- Closes the tail of a small racing quadcopter above its battery bay, and carries the video antenna.
- Datum: the ground under the middle of the motors; z up, tail toward +y.
- Stands on a ledge at z 17.9, which runs on to y 42.2. The body ends at y 39.5 and is 18 mm wide inside at its narrowest. Ribs 1 mm thick reach inward to x ±7.6 at that end.
- The body's upper half comes down over this piece. Its roof ends at z 33.8 in the middle and carries a tail fin; both have a notch there for this piece, 7 mm wide, from y 38 to the end.
- Antenna: a whip 3 mm across and 11 mm long. It should stand near upright when the craft leans 35° forward.
- Transmitter board: 14.6 mm wide, underside at z 27.6, rear edge at y 36.6. It hangs on one screw and must not turn or rock. A heat sink below it ends at y 35.1.
- Two battery leads, 1.8 mm thick, leave here with a 10.2 x 5.2 mm plug. A 20 N tug must not reach their solder joints.
- Cooling air leaves here too.
- Dry outdoor use, 300 a year.

One opening can serve air, leads and plug: a window 12 x 8.1 mm in a 2.6 mm wall, which passes the 10.2 x 5.2 mm plug. Grooves 1.4 mm wide slide over the body's 1 mm ribs, so the piece drops in from above and cannot pull out backward.

The antenna's boss points 35° up and back. With the craft leaning 35° forward the whip then stands 70° up. Its bore is 3.4 mm, closed at the end by 1.2 mm.

Below the window an anchor, 3.6 mm wide and 2.2 mm thick, sticks out for the two leads to be tied to. A 20 N tug straight down at its end, 4.6 mm out, puts 20 x 4.6 / 2.9 = 32 MPa on its root, which PA12 bears. A wider lug at its end stops the tie from slipping off.

Inside, two cheeks stand 0.3 mm from the transmitter's edges, and ledges lie 0.2 mm beneath it, clear of the heat sink. Slanted boss, grooves and ledges in one piece call for powder printing, with the wall laid flat so that the layers run round the window. A 3 mm wide loop stands over the boss.

The part in build123d (millimetres):

```python
"""Rear mount."""

from build123d import *

SEAM = 20  # where the body's two halves meet
WALL = 0.9
PLAY = 0.2  # between printed pieces
ROOM = 0.3  # where the errors of two printed pieces add up
LEAD_IN = 0.4  # where printed pieces go together
BOARD_T = 1
GROMMET_BELOW = 2
GROMMET_ABOVE = 1.4
NUT_H = 1.6
BOARD_Z = SEAM + GROMMET_BELOW
NYLON_NUT_Z = BOARD_Z + BOARD_T + GROMMET_ABOVE
STRIP_Z = NYLON_NUT_Z + NUT_H
VTX_Z = STRIP_Z + NUT_H  # on a second nut, which leaves the battery leads room
TOP_HALF = 11
TAIL_Y = 39.5
LAP_HALF = TOP_HALF - WALL - PLAY
INNER_HALF = LAP_HALF - WALL
TAIL_RIB, TAIL_RIB_X = 1, 7.6  # ribs that key the rear mount
BAY_H = 14.3
FLOOR_T = 1.8
CEILING_Z = FLOOR_T + BAY_H
DECK_Z = CEILING_Z + 2 * WALL  # the ledge that this piece stands on
MOUNT_HALF, MOUNT_T, MOUNT_TOP = 10.5, 2.6, 30.2
MOUNT_Y = TAIL_Y + PLAY / 2
MOUTH_Y = MOUNT_Y + MOUNT_T
SHOULDER_HALF, SHOULDER_Y, SHOULDER_Z, SHOULDER_T, SHOULDER_FOOT_Z = 8.3, 44.7, 32.8, 1.4, 28.2
BOSS = Plane((0, 41, 30.4), (1, 0, 0), (0, 1, 0.7))  # the antenna's axis
BOSS_L = 12
BOSS_SECTIONS = {0.6: [(2.4, -2.4), (5, 0.6), (3.6, 2.6)], 7.5: [(2.8, -2.4), (6.7, 0.6), (4.4, 3)], BOSS_L: [(4.8, -3), (5.6, 0.6), (4.2, 2.6)]}
RAMP_HALF, RAMP = 3.3, [(38.2, 32), (38.2, 36.2), (39.5, 39.1), (40.6, 39.1), (43, 35), (43, 32)]
LOOP_W, LOOP_R, LOOP = 3, 1.5, [(39.5, 37), (39.5, 39.1), (48.8, 44.9), (53.4, 38.6), (51.5, 36)]
LOOP_EYE = [(42.6, 37.9), (48.1, 41.7), (50.6, 38.4), (45, 35)]
SPIGOT_LIP, SPIGOT_TOP, CHEEK_L, CHEEK_H = 1.2, 30.3, 3.4, 3.6
LEDGE_Y, LEDGE_L, LEDGE_T, LEDGE_GAP = 35.5, 2.3, 1.2, 6  # under the transmitter's rear edge; the antenna goes in through the gap
OUTLET_W, OUTLET_R = 12, 1
LEAD_D, ANCHOR_L, ANCHOR_T, ANCHOR_LUG = 1.8, 3.4, 2.2, (5.6, 1.2)  # 20 AWG silicone wire, and what it is tied to
SILL_Z = DECK_Z + ANCHOR_T
VTX_W = 14.6
ANTENNA_D = 3
ANTENNA_COVER = 1.2


def both_sides(half):
    """An outline that is symmetric about its second axis, from its right half."""
    return half + [(-a, b) for a, b in reversed(half) if a]


back, edge = MOUTH_Y, INNER_HALF - PLAY
groove_y, neck = TAIL_Y - TAIL_RIB - ROOM, TAIL_RIB_X - PLAY
with BuildPart() as mount:
    with BuildSketch(Plane.XY.offset(DECK_Z)):  # the spigot, grooved for the body's ribs
        Polygon(*both_sides([(edge, groove_y - SPIGOT_LIP), (edge, groove_y), (neck, groove_y), (neck, MOUNT_Y)]), align=None)
    extrude(amount=SPIGOT_TOP - DECK_Z)
    chamfer(mount.edges().filter_by(Axis.X).filter_by_position(Axis.Y, groove_y - 0.01, groove_y + 0.01), LEAD_IN)
    with BuildSketch(Plane.XY.offset(SILL_Z)):
        Rectangle(OUTLET_W, MOUNT_Y, align=(Align.CENTER, Align.MIN))
    extrude(amount=SPIGOT_TOP, mode=Mode.SUBTRACT)
    with BuildSketch(Plane.XZ.offset(-back)):  # the wall that closes the tail; it stands on the body's ledge
        with Locations((0, DECK_Z)):
            Rectangle(2 * MOUNT_HALF, MOUNT_TOP - DECK_Z, align=(Align.CENTER, Align.MIN))
        with Locations((0, (SILL_Z + SHOULDER_FOOT_Z) / 2)):  # the way out for cooling air and for the battery lead with its plug
            RectangleRounded(OUTLET_W, SHOULDER_FOOT_Z - SILL_Z, OUTLET_R, mode=Mode.SUBTRACT)
    extrude(amount=MOUNT_T)
    inner, under = VTX_W / 2 + ROOM, VTX_Z - PLAY - LEDGE_T
    with BuildSketch(Plane.XZ.offset(SPIGOT_LIP - groove_y)):  # cheeks and ledges keep the transmitter from turning and rocking on its screw
        Polygon((inner, under), (edge, under), (edge, under + CHEEK_H), (inner + LEAD_IN, under + CHEEK_H), (inner, under + CHEEK_H - 2 * LEAD_IN), align=None)
        mirror(about=Plane.YZ)
    extrude(amount=CHEEK_L)
    with BuildSketch(Plane.XY.offset(under)):
        with Locations((0, LEDGE_Y + LEDGE_L / 2)):
            Rectangle(2 * edge, LEDGE_L)
            Rectangle(LEDGE_GAP, LEDGE_L, mode=Mode.SUBTRACT)
    extrude(amount=LEDGE_T)
    with BuildSketch(Plane.XY.offset(SILL_Z)):  # the anchor that the battery lead is tied to
        with Locations((0, back)):
            Rectangle(2 * LEAD_D, ANCHOR_L, align=(Align.CENTER, Align.MIN))
        with Locations((0, back + ANCHOR_L)):
            Rectangle(*ANCHOR_LUG, align=(Align.CENTER, Align.MIN))
    extrude(amount=-ANCHOR_T)
    with BuildSketch(Plane.YZ):  # shoulder
        Polygon((MOUNT_Y, SHOULDER_FOOT_Z), (back, SHOULDER_FOOT_Z), (SHOULDER_Y, SHOULDER_Z - SHOULDER_T), (SHOULDER_Y, SHOULDER_Z), (MOUNT_Y, SHOULDER_Z), align=None)
    extrude(amount=SHOULDER_HALF, both=True)
    for length, half in BOSS_SECTIONS.items():  # antenna boss
        with BuildSketch(BOSS.offset(length)):
            Polygon(*both_sides(half), align=None)
    loft(ruled=True)
    with BuildSketch(Plane.YZ):
        Polygon(*RAMP[::-1], align=None)
    extrude(amount=RAMP_HALF, both=True)
    with BuildSketch(Plane.YZ) as loop:
        Polygon(*LOOP[::-1], align=None)
        fillet(loop.vertices().sort_by(Axis.Y)[-1], LOOP_R)
        Polygon(*LOOP_EYE[::-1], align=None, mode=Mode.SUBTRACT)
    extrude(amount=LOOP_W / 2, both=True)
    with BuildSketch(BOSS.offset(BOSS_L - ANTENNA_COVER)):  # the antenna's bore
        Circle(ANTENNA_D / 2 + PLAY)
    extrude(amount=-2 * BOSS_L, mode=Mode.SUBTRACT)

result = mount.part
```
